Please design the carrier for the mains units of a water-cooled generator, 1,000 a year. Coordinates as seen from the rear, x right and y up, from the centre of its four M3 mounting threads at (±52,±40). These are in the ends of two upright cold plates, on which the carrier lies; the ends reach from x 48 to 56 on either side, and from y −58 to 58.

The units weigh 1.2 kg together. Each has two M4 feet:
- main fuses (32,25), (−32,−41)
- filter (96,110), (4,38)
- contactor (−27,110), (−83,38)
- branch fuses (61,4), (109,−40)

M4 cable anchors: (−78,−62), (−60,18), (−90,−40), (62,26), (5,110).

Three mains leads run straight through to a rectifier at x −89.4, y −23, 0 and 23; a coil lead passes at (72,114). All use grommets for 12 mm holes.

A water coupling crosses this plane below, within 22 mm of the middle, and reaches up to y −59. The case's inside is at x ±118 and y 131. Air to 60 °C.

With 1.2 kg spread over eight feet, stiffness is no problem, and a flat 2 mm plate of 5052 will do. It is laser cut and stays bare.

The water coupling sets the lower edge: the plate ends at y −50, 9 mm above it. Only one anchor, at y −62, lies lower, so a wing 44 mm wide goes down to −72 at the far left, well away from the coupling. To the right the plate runs to x 116, as the branch fuses' outer foot is at 109.

Thirteen 5.4 mm holes take pressed-in M4 nuts, so the units can be screwed on from the rear with the plate already in place. The nuts stand 2 mm proud in front, beside the cold plates. At (−60,18) a 7.9 mm nut would clear the left cold plate by only 0.05 mm, less than the tolerances of nut and holes, and could keep the carrier from seating. This anchor therefore sits at x −61, 1 mm further out than the brief has it, which leaves 1.05 mm. The designer of the cables is asked to allow the same 1 mm in the one tied there. The lead holes are 12 mm for the grommets, and the three for the rectifier stand in line with its poles. Four countersunk holes fix the plate.

The part in build123d (millimetres):

```python
"""Rear bulkhead."""

from build123d import *

M3 = (3, 0.5, 2.5, 3.4)  # diameter, pitch, core, clearance
M4 = (4, 0.7, 3.3, 4.5)
DOWN = (Align.CENTER, Align.CENTER, Align.MAX)
SIDES = (-1, 1)


def grid(dx, dy):
    return [(i * dx / 2, j * dy / 2) for i in SIDES for j in SIDES]


T = 2
SINK_D, SINK_HOLE = 6.3, 3.7
CLINCH = {M3: (4.2, 6.3, 1.5), M4: (5.4, 7.9, 2)}  # shank, body, height
BLOCK_W = 72
COLD_T = 20
WEB_T = 8
EDGE_PITCH = 80
BULKHEAD_HOLES = grid(BLOCK_W + 2 * COLD_T - WEB_T, EDGE_PITCH)
MODULE_H = 30
POLE_PITCH = 23
BRIDGE_POLES = [(0, k * POLE_PITCH) for k in (-1, 0, 1)]  # of other modules; the rectifier's poles stand at the same heights
AC_POLES = [(14, y) for _, y in BRIDGE_POLES]
FUSES, FILTER, CONTACTOR = (84, 54, 0, -8, 0), (112, 60, 50, 74, 0), (76, 60, -55, 74, 0)  # length, width, x, y, turn
AUX_FUSES = (64, 36, 85, -18, 90)
REAR_BULKHEAD = ((-102, -50), (116, 125))
MAINS_LUG_D = 6.8
GROMMET_HOLE = 12
REAR_TIES = {"inlet": (-78, -62, -90), "earth upper": (-61, 18, 0), "earth lower": (-90, -40, -90), "tap": (62, 26, 0), "coil": (5, 110, 0)}  # the upper earth anchor's nut clears the cold plate by 1.05
REAR_WING = ((-102, -72), (-58, -40))
REAR_GROMMETS = [(-BLOCK_W / 2 - COLD_T - MODULE_H - MAINS_LUG_D / 2, y) for _, y in AC_POLES] + [(72, 114)]  # rectifier, coil


def unit_place(unit):
    _, _, x, y, turn = unit
    return Pos(x, y) * Rot(Z=turn)


def unit_feet(unit):
    length, width, *_ = unit
    return [(s * (length / 2 - 10), s * (width / 2 + 6)) for s in SIDES]


def tie_holes(*ties):
    return [(x, y) for group in ties for x, y, _ in group.values()]


def unit_holes(*units):
    return [tuple((unit_place(unit) * Pos(*foot)).position)[:2] for unit in units for foot in unit_feet(unit)]


MAINS_HOLES = unit_holes(FUSES, FILTER, CONTACTOR, AUX_FUSES)
REAR_NUTS = {M4: MAINS_HOLES + tie_holes(REAR_TIES)}


def bore(places, d, depth):
    with Locations(*places):
        Cylinder(d / 2, depth, align=DOWN, mode=Mode.SUBTRACT)


def countersink(places):
    with Locations(*places):
        Cone(SINK_HOLE / 2, SINK_D / 2, (SINK_D - SINK_HOLE) / 2, align=DOWN, mode=Mode.SUBTRACT)
    bore(places, SINK_HOLE, T)


areas = [REAR_BULKHEAD, REAR_WING]
holes = {CLINCH[M4][0]: REAR_NUTS[M4], GROMMET_HOLE: REAR_GROMMETS}

with BuildPart() as bulkhead:
    with BuildSketch() as outline:
        for (x0, y0), (x1, y1) in areas:
            with Locations((x0, y0)):
                Rectangle(x1 - x0, y1 - y0, align=Align.MIN)
        fillet(outline.vertices(), 4)
    extrude(amount=-T)
    for d, points in holes.items():
        bore(points, d, T)
    countersink(BULKHEAD_HOLES)

result = bulkhead.part
```
